A small damper holds oil and nitrogen for the life of a car's belt tensioner. This part closes the blind end of its tube.

What it has to do:
- Fit a mild steel tube, 24 mm outside and 20 mm inside, cut square.
- Stay gas-tight for good; nobody refills the damper.
- Stand a pressure test of 45 bar over the whole bore.
- Centre itself while it is being joined.
- Give a flat stop to a plastic piston, 19.7 mm across, that may come to rest against it.
- Add no more than 5 mm to the tube's length, and stay within its outside diameter.
- Bear salt and stone chips, with paint applied after joining.

Volume is 100,000 a year.

Gas-tight for good means a weld, so the cap is a low-carbon steel, C10C. It is a simple round shape with no hole, which cold heading makes in one piece with hardly any waste.

A disc 24 mm across and 2 mm thick matches the tube's outside, so the seam runs round a flush joint. A spigot 19.8 mm across and 2 mm long enters the bore with 0.1 mm a side. It centres the cap, stands behind the seam, and its flat end is the piston's stop.

Disc and spigot together are 4 mm thick over the bore. Taken as a plate held only at its edge, that gives 1.24 x 4.5 x 10² / 4² = 35 MPa in the pressure test, well within mild steel.

The outer edge is rounded by 1.5 mm, which leaves no sharp corner for the paint to thin on, and the spigot's by 0.6 mm, which leads it into the tube.

CAD program (CadQuery, mm):

```python
"""End cap."""

import cadquery as cq

TUBE_D = 24
TUBE_WALL = 2
CAP_T = 2
BORE = TUBE_D - 2 * TUBE_WALL

spigot = BORE / 2 - 0.1

body = (
    cq.Workplane("XY")
    .circle(TUBE_D / 2)
    .extrude(CAP_T)
    .faces(">Z")
    .workplane()
    .circle(spigot)
    .extrude(CAP_T)
    .faces("<Z")
    .edges()
    .fillet(1.5)
    .faces(">Z")
    .edges()
    .fillet(0.6)
)

result = body
```
